- Side wall of a see-through rain cover over a flat monitor on a vehicle's deck.
- Datum: the deck's surface. The cover is 245 mm long on this side.
- The monitor's top is 18 mm above the deck. A flat lid over it needs at least 5 mm of air.
- At the tightest side the monitor's edge is 7 mm inside the cover's outer face.
- The two neighbouring walls, 3 mm thick, butt against its inner face at the ends.
- It carries part of a 0.3 kg lid and no other load.
- Rain gets in at the lid and must run out onto the deck.
- Needed: 200 a year.

With almost no load, the wall only has to be clear, straight and easy to cement. It is a strip of 3 mm acrylic, 245 x 25 mm. The height puts the lid 7 mm above the monitor, and the thickness leaves 4 mm beside it.

The wall runs the cover's full length, so the neighbouring walls butt against its flat inner face and need no mitres.

Water drains through two notches in the bottom edge, 8 mm wide and 2 mm deep, centred 25 mm from each end. There they stay clear of the cemented corners. Their inner corners have a 1 mm radius, since acrylic cracks from sharp ones.

The laser cuts outline and notches in one pass and leaves a clear edge. The strip is symmetrical, so it fits either way round.

The part in build123d (millimetres):

```python
"""Case short wall, drawn lying flat: its height runs along y, and the deck is at y = 0."""

from build123d import *

CASE_REAR = -292
CASE_FRONT = -47
CASE_H = 25
ACRYLIC = 3
CASE_L = CASE_FRONT - CASE_REAR
WEEP, WEEP_IN = (8, 2), 25  # two notches in each wall drain the case onto the deck
CUT, SIDES = Mode.SUBTRACT, (1, -1)


def grid(dx, dy, at=(0, 0)):
    return sorted({(at[0] + sx * dx / 2, at[1] + sy * dy / 2) for sx in SIDES for sy in SIDES})


length = CASE_L

with BuildPart() as part:
    Box(length, CASE_H, ACRYLIC, align=(Align.CENTER, Align.MIN, Align.CENTER))
    with BuildSketch():
        with Locations(*grid(length - 2 * WEEP_IN, 0)):
            RectangleRounded(WEEP[0], 2 * WEEP[1], 1)
    extrude(amount=ACRYLIC, both=True, mode=CUT)

result = part.part
```
